An inductive switch in a gripper's housing reports where the jaw is. Design the target that it sees, which is carried in the jaw's underside and can be set along it. Sizes in mm from the axis of the M3 spindle that moves it; 1,000 a year.

- The jaw's channel is 5.7 wide up to 2.9 above the axis. From 2.5 below the axis down to the jaw's underside, at 6.2 below, it widens to 13.
- The housing's floor is 6.5 below.
- The narrow channel runs 27 inward from an end plate, and the wide one 29; the inner corners of both have a radius of 2. The plate's lower edge is 2.5 below the axis.
- The switch is 8 wide. Its middle is 22 inward from the jaw's end when open and 4 when shut, with its face 7.1 below the axis and a rated distance of 1.5 on steel.
- The jaw moves 18, and any point of that travel must be reportable.

The switch is rated on steel, and the part needs a small thread, so it is milled from free-cutting steel, tapped M3 and blackened.

The upper part is a nut, 6 long and 5.5 wide. In the 5.7 channel it cannot turn, so turning the spindle moves it along. A short stem leads down to a foot 5 long, 9 wide and 2.5 thick. The foot is wider than the switch and flush with the jaw's underside, so it passes 0.9 over the switch face and stays 0.3 off the floor. Its 5 mm of length covers only part of the switch, so the switching point has to be tested.

The nut can travel 19.6 between the channel's inner corners and the end plate, more than the jaw's 18. The foot is set 3.5 off the nut's middle, and the cam goes in either way round, which adds 3.5 of reach at each end. Pointing outward, the foot slips under the end plate.

The part in build123d (millimetres):

```python
"""Switch cam. Its origin is in the middle of the nut, on the spindle's axis."""

from math import radians, tan
from build123d import *

DRILL_POINT = 118
SLOT_FLOOR = 49  # the housing's floor; this and SPINDLE_Z are heights above the housing's base
FLOOR_GAP = 0.3
SPINDLE_Z = 55.5
CAM_L = 6
CAM_W = 5.5
CAM_BELOW = 2.5
CAM_ABOVE = 2.8
FLAG_X, FLAG_L, FLAG_W, FLAG_T = 1, 5, 9, 2.5  # its foot, which the switch sees; off centre, and flush with the jaw's underside
JAW_Z = SLOT_FLOOR + FLOOR_GAP
FLAG_BELOW = SPINDLE_Z - JAW_Z
ON_BASE = (Align.CENTER, Align.CENTER, Align.MIN)


def hole(*steps, mouth=0, point=False):
    """A hole that runs down from z = 0 in (diameter, depth) steps, with a chamfered mouth and a drill's point."""
    outline, top = [(0, 0), (steps[0][0] / 2 + mouth, 0)], mouth
    for d, depth in steps:
        outline += [(d / 2, -top), (d / 2, -depth)]
        top = depth
    outline.append((0, -top - point * steps[-1][0] / 2 / tan(radians(DRILL_POINT / 2))))
    with BuildPart(mode=Mode.PRIVATE) as tool:
        with BuildSketch(Plane.XZ) as section:
            Polygon(*dict.fromkeys(outline), align=None)
        revolve(section.sketch, Axis.Z)
    return tool.part


def drill(tool, way, places):
    """Cuts a hole of that form at each place, along way."""
    with Locations(*(Plane(place, z_dir=-Vector(way)) for place in places)):
        add(tool, mode=Mode.SUBTRACT)


with BuildPart() as cam:
    with Locations((0, 0, -CAM_BELOW)):
        Box(CAM_L, CAM_W, CAM_BELOW + CAM_ABOVE, align=ON_BASE)
    with Locations((FLAG_X, 0, -FLAG_BELOW)):
        Box(CAM_L / 2 - FLAG_X, CAM_W, FLAG_BELOW, align=(Align.MIN, Align.CENTER, Align.MIN))
        Box(FLAG_L, FLAG_W, FLAG_T, align=(Align.MIN, Align.CENTER, Align.MIN))
    drill(hole((3, CAM_L)), (-1, 0, 0), [(CAM_L / 2, 0, 0)])

result = cam.part
```
